Under a drone's hull hangs a closed housing for three cameras, three lamps and two floor sensors, which is also what the craft stands on; 30 a year. From the rotors' middle on the hull's underside, M3 screws come down at ±18, ±22 mm through 6.2 mm pilots that hold a 1 mm sealed gap, with a 16 x 22 mm cable hole between; the ground is 125 mm below. Four propellers, 216 mm across, turn at ±118, ±118 mm, 52 to 61.5 mm down, inside a guard whose top is 42.5 mm down and which cameras and lamps must look over. Each camera has a 19 x 19 x 10 mm body and two M2 screws 32 mm apart, each lamp two M2 25 mm apart and, 5.5 mm from its middle towards one of them, a wire bush for a 5.5 mm hole, each sensor a 28 x 14 mm board with screws 22 mm apart and, in its middle, eyes up to 9.4 mm across that reach 4 mm down. Landings put 105 N on each foot, in spray and 20 mm of water.

The gap between the propellers leaves room for a narrow cup, 48 x 56 mm, closed below against water. I print it upright in PA12 with its legs. The open top lets out the powder and lets in the sensors.

The legs are the springs. They leave the cup low, pass under the blades and end at ±76, ±86 mm, with room for 3 mm rubber feet. They taper from a deep root to 8 x 6 mm, so that the bending is spread along them. At the middle, 105 N x 49 mm / 133 mm³ = 39 MPa. PA12 yields near 45 MPa, so drops are to be tested.

The wall is 1.2 mm above and 2.4 mm in a belt where the legs join; the sole is also 2.4 mm.

Cameras sit 16 mm below the hull and side lamps 38 mm, both with their middles above the guard's top edge. The third lamp and the sensors look down; a 1 mm recess takes the sensors' window. Brass inserts hold the hull's screws.

The part in build123d (millimetres):

```python
"""Keel. A cup in the free room between the four propellers. It carries the cameras, and stands on four legs that spring.
z = 0 is the ground and z = 125 the hull's underside; the nose points to +y."""

import math
from build123d import *

SIDES = (1, -1)
X, Y, Z = Vector(1, 0, 0), Vector(0, 1, 0), Vector(0, 0, 1)
BASE = (Align.CENTER, Align.CENTER, Align.MIN)
CUT = Mode.SUBTRACT
TAPPING_PILOT = 1.7
M3_INSERT, M2_INSERT = (4, 5.5), (3, 4.5)  # diameter and depth of the hole
BOSS_D = 8
PLAY = 0.3  # a side, between sintered pieces
LEAD_IN = 0.4
SEAL_T = 1
CORNERS = {"rear right": (1, -1), "rear left": (-1, -1), "front right": (1, 1), "front left": (-1, 1)}
FLOOR = 125
WALL = 1.2
RIM_T = 2
FLANGE_T = 1.5
PILOT_D, PILOT_H = 6.2, 1
LAMP_HOLES = 25
LAMP_WIRE_V = -5.5
LAMP_WIRE_D = 5.5
KEEL, KEEL_R, KEEL_BOTTOM, KEEL_TOP = (48, 56), 7, 36, FLOOR - SEAL_T
KEEL_FLANGE, KEEL_MOUTH, KEEL_MOUTH_R = (52, 60), (40, 48), 18
KEEL_SCREWS = [(i * 18, j * 22) for i in SIDES for j in SIDES]
SOLE_T, BELT_T, BELT_R, BELT_TOP = 2.4, 2.4, 11, 58  # the belt of thicker wall that the legs spring from
FOOT_AT, FOOT_D, FOOT_H = (76, 86), 10, 3
LEG = [(0.2, 47, 14, 20), (0.37, 43, 15, 13.5), (0.57, 35, 13.5, 10), (0.79, 22.5, 11.5, 8), (1, 8, 8, 6)]  # share of the way to the foot, height, width, depth
CAMERA_Z, KEEL_LAMP_Z = 109, 87  # both look over the guard band
CAMERA_BODY = (19, 19, 10)
CAMERA_HOLES = 32
CAMERA_STOP_D = 6
FLOOR_SENSOR_Y = (1, 16)
FLOOR_SENSOR_HOLES = 22
FLOOR_EYE_D = 11
FLOOR_WINDOW, FLOOR_WINDOW_R, FLOOR_WINDOW_SUNK, FLOOR_LAMP_Y = (17, 31), 3, 1, -17
FLOOR_WINDOW_Y = sum(FLOOR_SENSOR_Y) / 2


def facing(at, out, across=None):
    """A place whose z points along out."""
    return Plane(origin=at, z_dir=out, x_dir=across).location


def rod(at, way, d, length, mode=Mode.ADD):
    """A boss, or with CUT a hole, from at along way."""
    with Locations(facing(at, way)):
        Cylinder(d / 2, length, align=BASE, mode=mode)


def slab(size, r, z0, z1, centre=(0, 0), mode=Mode.ADD):
    """A plate with round corners between two heights."""
    with BuildSketch(Plane.XY.offset(z0)) as outline:
        with Locations(centre):
            RectangleRounded(*size, r)
    extrude(outline.sketch, amount=z1 - z0, mode=mode)


def lead_in(at, way, d):
    """The chamfer at the mouth of a hole."""
    with Locations(facing(at, way)):
        Cone(d / 2 + LEAD_IN, d / 2, LEAD_IN, align=BASE, mode=CUT)


def strut(rows):
    """A smooth limb of oval section through rows of x, y, z, width, depth."""
    points = [Vector(*row[:3]) for row in rows]
    sections = []
    for k, row in enumerate(rows):
        way = points[min(k + 1, len(rows) - 1)] - points[max(k - 1, 0)]
        plane = Plane(origin=points[k], z_dir=way, x_dir=Z.cross(way))
        w, h = row[3] / 2, row[4] / 2
        oval = [plane.from_local_coords((w * math.cos(t * math.pi / 4), h * math.sin(t * math.pi / 4))) for t in range(8)]
        sections.append(Wire([Edge.make_spline(oval, periodic=True, parameters=list(range(9)))]))
    return Solid.make_loft(sections)


def insert_boss(at, inward, hole=M3_INSERT, d=BOSS_D):
    rod(at, inward, d, hole[1] + 1)
    rod(at, inward, *hole, CUT)


def piloted_insert(at, inward):
    """The seat of another piece's pilot, with the hole for an insert under it."""
    rod(at, inward, PILOT_D + 2 * PLAY, PILOT_H, CUT)
    lead_in(at, inward, PILOT_D + 2 * PLAY)
    rod(Vector(at) + inward * PILOT_H, inward, *M3_INSERT, CUT)


def camera_seat(place):
    """An opening, and two blind bosses that stop the flange on its gasket."""
    with Locations(place):
        Box(CAMERA_BODY[0] + 2 * PLAY, CAMERA_BODY[1] + 2 * PLAY, 2 * WALL, mode=CUT)
        for v in SIDES:
            insert_boss((0, v * CAMERA_HOLES / 2, SEAL_T), -Z, M2_INSERT, CAMERA_STOP_D)


def lamp_seat(place):
    with Locations(place):
        rod((0, LAMP_WIRE_V, 0), -Z, LAMP_WIRE_D, SOLE_T, CUT)
        for v in SIDES:
            insert_boss((0, v * LAMP_HOLES / 2, 0), -Z, M2_INSERT, 6)


KEEL_CAMERAS = [facing((i * KEEL[0] / 2, 0, CAMERA_Z), X * i, Z) for i in SIDES] + [facing((0, KEEL[1] / 2, CAMERA_Z), Y, Z)]
KEEL_LAMPS = [facing((i * KEEL[0] / 2, 0, KEEL_LAMP_Z), X * i, Z) for i in SIDES] + [facing((0, FLOOR_LAMP_Y, KEEL_BOTTOM), -Z, Y)]
SOLE_TOP = KEEL_BOTTOM + SOLE_T
SENSOR_Z = SOLE_TOP + 4.5

fx, fy = FOOT_AT
with BuildPart() as keel:
    slab(KEEL, KEEL_R, KEEL_BOTTOM, KEEL_TOP)
    slab(KEEL_FLANGE, KEEL_R, KEEL_TOP - FLANGE_T, KEEL_TOP)
    for i, j in CORNERS.values():
        add(strut([(i * fx * share, j * fy * share, z, w, h) for share, z, w, h in LEG]))
        rod((i * fx, j * fy, FOOT_H), Z, FOOT_D + 1, 8)
    slab([v - 2 * BELT_T for v in KEEL], BELT_R, SOLE_TOP, BELT_TOP, mode=CUT)
    slab([v - 2 * WALL for v in KEEL], KEEL_R - WALL, BELT_TOP, KEEL_TOP - RIM_T, mode=CUT)
    slab(KEEL_MOUTH, KEEL_MOUTH_R, KEEL_TOP - RIM_T, KEEL_TOP, mode=CUT)
    for x, y in KEEL_SCREWS:
        rod((x, y, KEEL_TOP), -Z, BOSS_D + 2, PILOT_H + M3_INSERT[1] + 1)
        piloted_insert((x, y, KEEL_TOP), -Z)
    for place in KEEL_CAMERAS:
        camera_seat(place)
    for place in KEEL_LAMPS:
        lamp_seat(place)
    for y in FLOOR_SENSOR_Y:
        rod((0, y, KEEL_BOTTOM), Z, FLOOR_EYE_D, SOLE_T, CUT)
        for i in SIDES:
            top = (i * FLOOR_SENSOR_HOLES / 2, y, SENSOR_Z)
            rod(top, -Z, 5.5, SENSOR_Z - SOLE_TOP)
            rod(top, -Z, TAPPING_PILOT, 5.6, CUT)
    slab([v + 2 * PLAY for v in FLOOR_WINDOW], FLOOR_WINDOW_R, KEEL_BOTTOM, KEEL_BOTTOM + FLOOR_WINDOW_SUNK, (0, FLOOR_WINDOW_Y), CUT)

result = keel.part
```
